- Body of an oil-filled underwater thruster; the oil stays 0.2 bar above the sea. 15 a year.
- Datum: its front face, distances aft.
- A neck enters from the front: spigot 60.95 mm in diameter, 28 long, with an O-ring; four M3 screws on a 70 mm circle.
- Motor stator: 60 mm in diameter, from 46 to 96, bonded. Its windings reach 8 further, 54 across.
- Rear bearing: 28 mm outside, from 118 to 126. It passes on 71 N of thrust, forward or back.
- A seal carrier closes the rear at 132: spigot 27.94 mm, 6 long, with an O-ring; flange 50.8 mm; four M3 on a 37 mm circle.
- Two mounting lugs, 42 long, on opposite sides at 23 and 49. Their feet are flat, 38.3 from the axis, with four M3 each at 32 × 14.4.
- It lies in a bay 82 mm wide.
- The motor delivers 135 W; its heat goes to the sea.

Pressure is balanced, so heat, alignment and threads set the walls. Aluminium bar of 80 mm, turned, carries the heat straight from the stator to the water and leaves 1 mm a side in the bay.

From the front the bore steps down: 61 mm for the neck, 60.08 mm for the stator with room for glue, then 56 mm. That last step stops the stator and clears its windings. From behind, a 28 mm seat takes both bearing and carrier. Between the two bores an 8 mm web with a 22 mm hole takes the thrust when driving ahead.

Two flats, 1.7 mm deep and 42.2 mm long, seat the lugs and keep them from turning. Their M3 threads are only 5 mm deep, so that the drill's point stops short of the bores.

Behind the motor the outside curves in from 80 to 56 mm, which leads the water toward the propeller.

The model, in CadQuery:

```python
"""Pod housing. z runs aft from the thruster's nose; the housing's front face lies at z = 58."""

from math import cos, radians, sin
import cadquery as cq

POD_R = 40
HOUSING_S = 58
TAPER_S = 168
CARRIER_S = 190
SPIGOT_D = 61
STATOR_D = 60
STATOR_S = 104
STATOR_L = 50
BEARING_D = 28
BEARING_W = 8
FORE_BEARING_S = 78
AFT_BEARING_S = 176
POD_PCD = 70
CARRIER_PCD = 37
WEB_BORE = 22
LUG_L = 42
LUG_SEAT = 38.3
LUG_FLAT = LUG_L + 0.2
LUGS = ((0, 81), (180, 107))  # side of the pod, station
LUG_FIX = (16, 7.2)
PITCH = {3: 0.5, 4: 0.7, 5: 0.8, 6: 1, 8: 1.25, 10: 1.5, 12: 1.75}


def polar(r, angle, z=0):
    return (r * cos(radians(angle)), r * sin(radians(angle)), z)


def tapped(places, size, depth):
    """Blind threads, with the core hole two pitches deeper."""
    core = round(size - PITCH[size], 1)
    core_depth = depth + 2 * PITCH[size]
    hole = (
        cq.Workplane("XZ")
        .polyline([
            (0, 0), (size / 2, 0), (size / 2, -depth), (core / 2, -depth),
            (core / 2, -core_depth), (0, -core_depth - 0.3 * core),
        ])
        .close()
        .revolve(360, (0, 0), (0, 1))
        .val()
    )
    return places.eachpoint(lambda loc: hole.moved(loc), True)


def lug_place(side, s):
    """On a flat of the housing: z outward, x along the pod."""
    return cq.Workplane(cq.Plane(polar(LUG_SEAT, side, s), (0, 0, 1), polar(1, side)))


stator, seat, land = STATOR_D / 2 + 0.04, BEARING_D / 2, FORE_BEARING_S + BEARING_W + 2  # the stator is bonded in, with 0.08 of play
housing = (
    cq.Workplane("XZ")
    .moveTo(SPIGOT_D / 2 + 0.5, HOUSING_S)
    .lineTo(POD_R - 0.4, HOUSING_S)
    .lineTo(POD_R, HOUSING_S + 0.4)
    .lineTo(POD_R, TAPER_S)
    .radiusArc((28, CARRIER_S), -30)
    .lineTo(seat + 0.4, CARRIER_S)
    .lineTo(seat, CARRIER_S - 1)
    .lineTo(seat, AFT_BEARING_S)
    .lineTo(WEB_BORE / 2, AFT_BEARING_S)
    .lineTo(WEB_BORE / 2, TAPER_S)
    .lineTo(28, TAPER_S)
    .lineTo(28, STATOR_S + STATOR_L)
    .lineTo(stator, STATOR_S + STATOR_L)
    .lineTo(stator, land + 1.5)
    .lineTo(SPIGOT_D / 2, land)
    .lineTo(SPIGOT_D / 2, HOUSING_S + 1.5)
    .close()
    .revolve(360, (0, 0), (0, 1))
)

front = cq.Workplane(cq.Plane((0, 0, HOUSING_S), (1, 0, 0), (0, 0, -1)))
housing = housing.cut(tapped(front.polarArray(POD_PCD / 2, 45, 360, 4), 3, 9))
back = cq.Workplane("XY", origin=(0, 0, CARRIER_S))
housing = housing.cut(tapped(back.polarArray(CARRIER_PCD / 2, 45, 360, 4), 3, 7))

for lug in LUGS:
    housing = housing.cut(lug_place(*lug).box(LUG_FLAT, POD_R, 5, centered=(True, True, False)))
    lug_screws = lug_place(*lug).rarray(2 * LUG_FIX[0], 2 * LUG_FIX[1], 2, 2)
    housing = housing.cut(tapped(lug_screws, 3, 5))

result = housing
```
